The right aileron of a drone turns by ±20° on a 2 mm wire held in 3 mm thick tongues at 736, 918 and 1,072 mm from the wing root, and fills the wing's outline behind the hinge from the first tongue to the wing tip at 1,102 mm. The section there is NACA 4416, the chord behind the hinge falls from 49 to 36 mm, and the wing is about 19 mm thick at the inner end of the hinge and 15 mm at the outer; a 3 mm plate horn below, at 748 mm, may push with 160 N. Air loads it with about 20 N at 45 m/s, the wing itself hardly changes length between −15 and 60 °C, and 40 a year are wanted.

A light aerofoil with knuckles and a horn pocket is a natural printed piece. I print it in ASA, hollow with 1.1 mm walls, standing on its inboard end, and drill the knuckles in line at 2.05 mm afterwards.

From the inner end to 24 mm beyond the horn it has no cavity, because the horn's force enters there through a 3.3 mm wide pocket. The nose is round about the hinge, so the gap to the wing stays the same as it turns.

ASA grows more with heat than the wing. The aileron is therefore located only at the middle tongue, in a 3.6 mm slot with 0.3 mm a side. The slot at 1,072 mm is 4.8 mm wide, and the inner end stays 1 mm off the first tongue. Between the tongues a 4 mm groove frees the wire, which leaves knuckles that end 10 mm from each tongue's centre.

The part in CadQuery (millimetres):

```python
"""Right aileron. Its origin lies on the hinge at the horn, 748 from the wing root; x runs aft, y along the hinge toward the tip, z up."""

import math
import cadquery as cq

UP, DOWN = 1, -1
FAR = 700  # reach of a through cut
ROOT_LE = 1091
ROOT_CHORD = 341
WING_THICK, WING_CAMBER = 0.16, 0.04  # NACA 4416
SKIN = 1.5
WING_SKIN_END = 1102
HINGE_BORE = 2.05
TONGUE = 3
KNUCKLE = 10
WIRE_GROOVE = 4
TONGUE_PLAY, GROWTH = 0.3, 0.004  # beside each tongue; mm per mm by which a surface has outgrown its panel at 70 C
SURFACE_WALL, SURFACE_SPAR, HORN_RIB = 1.1, 5.6, 24  # the control surfaces are hollow
HORN_THICK = 3
BLUNT = SKIN + 0.1  # half the thickness of the trailing edge
TONGUES = (20, 180, 336, 536, 736, 918, 1072)
AILERON_HELD = TONGUES[5]  # the surface grows and shrinks from this station
HORN_AT = 748
PITCH = 2.7  # of the line from the hinge to the servo's shaft


def spread(start, end, steps):
    return [start + (end - start) * k / steps for k in range(steps + 1)]


def aerofoil(along, chord, side, thick, camber, edge):
    """Height of a NACA four-digit section over its chord line; the trailing edge is 2 x edge thick."""
    f = max(along / chord, 0)
    half = 5 * thick * (0.2969 * math.sqrt(f) - 0.126 * f - 0.3516 * f ** 2 + 0.2843 * f ** 3 - 0.1036 * f ** 4)
    mean = camber * (1 - ((f - 0.4) / (0.4 if f < 0.4 else 0.6)) ** 2)
    return chord * (mean + side * half) + side * edge * f


def lead_x(y):
    return ROOT_LE + 0.146 * y


def trail_x(y):
    return ROOT_LE + ROOT_CHORD - 0.014 * y


def hinge_x(y):
    return 1357 + 0.021 * y


def height(x, y, side):
    return aerofoil(x - lead_x(y), trail_x(y) - lead_x(y), side, WING_THICK, WING_CAMBER, BLUNT)


def skin_point(side, y, s):
    x = lead_x(y) + (trail_x(y) - lead_x(y)) * s * s
    return complex(x, height(x, y, side))


def inside(y, spots, side, depth):
    """Points of a section that lie depth under the skin."""
    points = []
    for s in spots:
        here, before, after = (skin_point(side, y, v) for v in (s, max(s - 1e-3, spots[0]), min(s + 1e-3, spots[-1])))
        out = 1j * side * (after - before) / abs(after - before)
        lean = ((skin_point(side, y + 0.5, s) - skin_point(side, y - 0.5, s)) / out).real
        point = here - out * depth * math.hypot(1, lean)
        points.append((point.real, point.imag))
    return points


def outline(y, *runs):
    """A wire across y: a spline through each run of points, and a straight line on to the next."""
    wire = cq.Workplane("XZ", origin=(0, y, 0))
    for k, run in enumerate(runs):
        if k:
            wire = wire.lineTo(*run[0])
        wire = wire.spline(run, parameters=[float(p) for p in range(len(run))])
    return wire.close().val()


def hinge_point(y):
    root, tip = (sum(height(hinge_x(end), end, side) for side in (UP, DOWN)) / 2 for end in (0, WING_SKIN_END))
    return cq.Vector(hinge_x(y), y, root + (tip - root) * y / WING_SKIN_END)


def hinge_datum(y):
    """On the hinge: x aft, y along it."""
    along = (hinge_point(y + 1) - hinge_point(y)).normalized()
    aft = along.cross(cq.Vector(0, 0, 1)).normalized()
    return cq.Plane(hinge_point(y), aft, aft.cross(along))


def tongue_room(y, held_at):
    """Half the gap that a surface leaves for the tongue at y."""
    return round(TONGUE / 2 + TONGUE_PLAY + GROWTH * abs(y - held_at), 1)


def control_section(y):
    """A round nose about the hinge, and the tail of the aerofoil."""
    hinge = hinge_point(y)
    upper, lower = ([(x, height(x, y, side)) for x in spread(hinge.x + 1, trail_x(y), 6)] for side in (UP, DOWN))
    radius = (upper[0][1] - lower[0][1]) / 2 - 0.15
    nose = [(hinge.x - radius * math.sin(a), hinge.z - radius * math.cos(a)) for a in spread(0.1, math.pi - 0.1, 10)]
    return outline(y, upper, lower[::-1], nose)


def rib_outline(y, x0, x1, depth):
    """From x0 to x1."""
    chord = trail_x(y) - lead_x(y)
    spots = spread(*(math.sqrt((x - lead_x(y)) / chord) for x in (x0, x1)), 18)
    upper, lower = (inside(y, spots, side, depth) for side in (UP, DOWN))
    for run in (upper, lower):
        run[0], run[-1] = (x0, run[0][1]), (x1, run[-1][1])
    return outline(y, upper[::-1], lower)


def make_right_aileron():
    start = TONGUES[4] + tongue_room(TONGUES[4], AILERON_HELD)
    end = WING_SKIN_END - 2
    first = hinge_datum(start)
    length = (hinge_point(end) - hinge_point(start)).Length

    # the ends are square to the hinge
    surface = cq.Workplane(obj=cq.Solid.makeLoft([control_section(y) for y in (start - 10, end + 10)], True))
    surface = surface.intersect(cq.Workplane(first).box(FAR, length, FAR, centered=(True, False, True)))

    hollow = cq.Solid.makeLoft(
        [rib_outline(y, hinge_x(y) + SURFACE_SPAR, trail_x(y) - SURFACE_SPAR, SURFACE_WALL) for y in (HORN_AT + HORN_RIB, end + 10)],
        True,
    )
    surface = surface.cut(cq.Workplane(obj=hollow))

    hinge_line = cq.Plane(first.origin, first.xDir, first.yDir)
    surface = surface.cut(cq.Workplane(hinge_line).circle(HINGE_BORE / 2).extrude(FAR, both=True))

    for y in TONGUES[5:]:
        room = tongue_room(y, AILERON_HELD)
        datum = hinge_datum(y)
        corners = [datum.toWorldCoords(p) for p in ((-30, -room), (4.5, -room), (4.5, room), (-30, room))]
        surface = surface.cut(cq.Workplane("XY").polyline([(p.x, p.y) for p in corners]).close().extrude(FAR, both=True))

    # the wire runs free between the knuckles
    for y0, y1 in zip(TONGUES[4:], (*TONGUES[5:], 2 * FAR)):
        groove = (
            cq.Workplane(hinge_datum((y0 + y1) / 2))
            .center(WIRE_GROOVE / 2 - 10, 0)
            .box(20, y1 - y0 - 2 * KNUCKLE, WIRE_GROOVE)
        )
        surface = surface.cut(groove)

    # pocket for the horn
    seat = hinge_datum(HORN_AT)
    pocket = (
        cq.Workplane(seat)
        .transformed(rotate=(0, PITCH, 0))
        .transformed(offset=(17, 0, -15.9))
        .box(22.4, HORN_THICK + 0.3, 30)
    )
    surface = surface.cut(pocket)

    return cq.Workplane(obj=surface.val().moved(cq.Location(seat).inverse))


result = make_right_aileron()
```
